This rod passes the push of a pallet truck's single-acting lift cylinder to the fork frame. The stroke is 120 mm, upward.

Datum is the piston's top face, which has a blind M16×1.5 thread with 22 mm of full thread. The lifting pin's axis lies 190 mm above it. That pin is 20 mm and runs in a plain bush of 23 mm outside diameter and 25 mm length. The pin's two lugs stand 36 mm apart. A deck passes 27 mm above the pin at full lift. The rod slides through a 35 mm bush and a wiper in the cylinder's head.

It pushes with 24.5 kN at the rated load and 37.3 kN in a floor shock, and swings a few degrees. Warehouse dust settles on it. 300 a year.

Buckling does not matter at this length; the eye sets the diameter. A 35 mm rod leaves 6 mm beside the 23 mm bush hole, and 0.5 mm to each lug. So the rod needs no separate eye: the hole is reamed straight across it. The bush sees 49 MPa at the rated load and 75 MPa in a shock. The rod ends 21 mm above the pin, which leaves 6 mm under the deck.

At the bottom a shoulder sits on the piston and takes the push, at 49 MPa in a shock. The M16 stud, 20 mm long, only holds the two together.

Bright C45 bar is turned, hard-chromed, and ground to 34.96 mm for the head's bush. About 20 µm of chrome stay on, because grit reaches the rod every time it comes out.

CAD program (CadQuery, mm):

```python
"""Piston rod."""

import cadquery as cq

PLAY = 0.04
BUSH_OD = 23
LIFT = 120
FOOT_Z, RAM_TOP = 416, 795
BASE_TOP = 41
RAM_D = 35
PISTON_H = 28
PISTON_Z = FOOT_Z + BASE_TOP + LIFT
GLAND_Z = PISTON_Z + PISTON_H

RAM_THREAD = 16
RAM_THREAD_LONG = 20

r, eye = (RAM_D - PLAY) / 2, RAM_TOP - GLAND_Z

rod = (
    cq.Workplane("XZ")
    .polyline([
        (0, -RAM_THREAD_LONG),
        (RAM_THREAD / 2 - 1, -RAM_THREAD_LONG),
        (RAM_THREAD / 2, 1 - RAM_THREAD_LONG),
        (RAM_THREAD / 2, -3),
        (RAM_THREAD / 2 - 1.2, -3),
        (RAM_THREAD / 2 - 1.2, 0),
        (r, 0),
        (r, eye + 17),
        (r - 1.5, eye + 21),
        (0, eye + 21),
    ])
    .close()
    .revolve(360, (0, 0, 0), (0, 1, 0))
)

bush_hole = (
    cq.Workplane("XZ", origin=(0, 0, eye))
    .circle(BUSH_OD / 2)
    .extrude(RAM_D, both=True)
)

result = rod.cut(bush_hole)
```
